- Sits on top of a robot's neck housing: keeps the bearings in, and ends the head's swing.
- Datum: the neck's axis on the housing's top face; angles from the front.
- Housing: 52 across, M3 threads 22.5 out at 30, 150, 210 and 330°. The bearing's outer ring, 37 across, lies flush with its top.
- A spindle shoulder of 28.5 turns in the middle. Its 8 mm pin points to the rear at rest, 15 above the datum and out to 43.5.
- The head works to 45° each way and should meet rubber soon after. Bushes: 15 across, 12 high, on M6 shoulder screws.
- An 8 mm home sensor stands upright under the pin, 38 out at 180°.
- A cover leaves radius 52.
- A 100 N push at the head's side twists it with 15 N m.
- 120 a year.

One flat plate can do all three jobs: clamp the bearing, hold the rubber stops and hold the sensor. It is S235, laser-cut, 6 thick, tumbled and zinc plated.

The bore of 34.5 overlaps the outer ring by 1.25 all round and leaves 3 to the turning shoulder. Four 3.4 holes take the M3 screws.

The stops stand 38 out at 114 and 246°. Pin and bush together are 11.5 from centre to centre when they touch, which is 17.6° at that radius, so the pin meets rubber at 48°, 3 past the working range. They touch 36 from the axis, so the twist pushes with 15 N m / 0.036 m = 417 N. The M6 threads have the full 6 of steel.

Each stop, and the sensor in its 8.2 hole, sits on a lug 18 wide. The lugs end 47 from the axis, inside the cover. Between them the plate is only 56 across.

The part in CadQuery (millimetres):

```python
"""Stop plate. Holds the bearings down, and carries the two buffers and the home switch."""

import math
import cadquery as cq

HOUSING_D = 52
HOUSING_LIP_D = 34.5
RETAINER_PCD = 45
RETAINER_T = 6
BUFFER_R = 38
BUFFER_ANGLES = (114, 246)
CLEAR = {3: 3.4, 4: 4.5, 5: 5.5, 6: 6.6, 8: 9}


def sin(angle):
    return math.sin(math.radians(angle))


def cos(angle):
    return math.cos(math.radians(angle))


def around(radius, angle, *z):
    """The point at that angle from the front, toward +x."""
    return (radius * sin(angle), -radius * cos(angle), *z)


BUFFER_HOLES = [around(BUFFER_R, a) for a in BUFFER_ANGLES]
RETAINER_HOLES = [around(RETAINER_PCD / 2, a) for a in (30, 150, 210, 330)]


plate = cq.Workplane("XY").circle(HOUSING_D / 2 + 2).extrude(RETAINER_T)
for angle in (*BUFFER_ANGLES, 180):
    plate = plate.union(
        cq.Workplane("XY")
        .pushPoints([around(BUFFER_R - 8, angle)])
        .slot2D(34, 18, angle + 90)
        .extrude(RETAINER_T)
    )

plate = (
    plate
    .pushPoints([(0, 0)]).circle(HOUSING_LIP_D / 2).cutBlind(RETAINER_T)
    .pushPoints(RETAINER_HOLES).circle(CLEAR[3] / 2).cutBlind(RETAINER_T)
    .pushPoints(BUFFER_HOLES).circle(6 / 2).cutBlind(RETAINER_T)
    .pushPoints([(0, BUFFER_R)]).circle(8.2 / 2).cutBlind(RETAINER_T)
)

result = plate
```
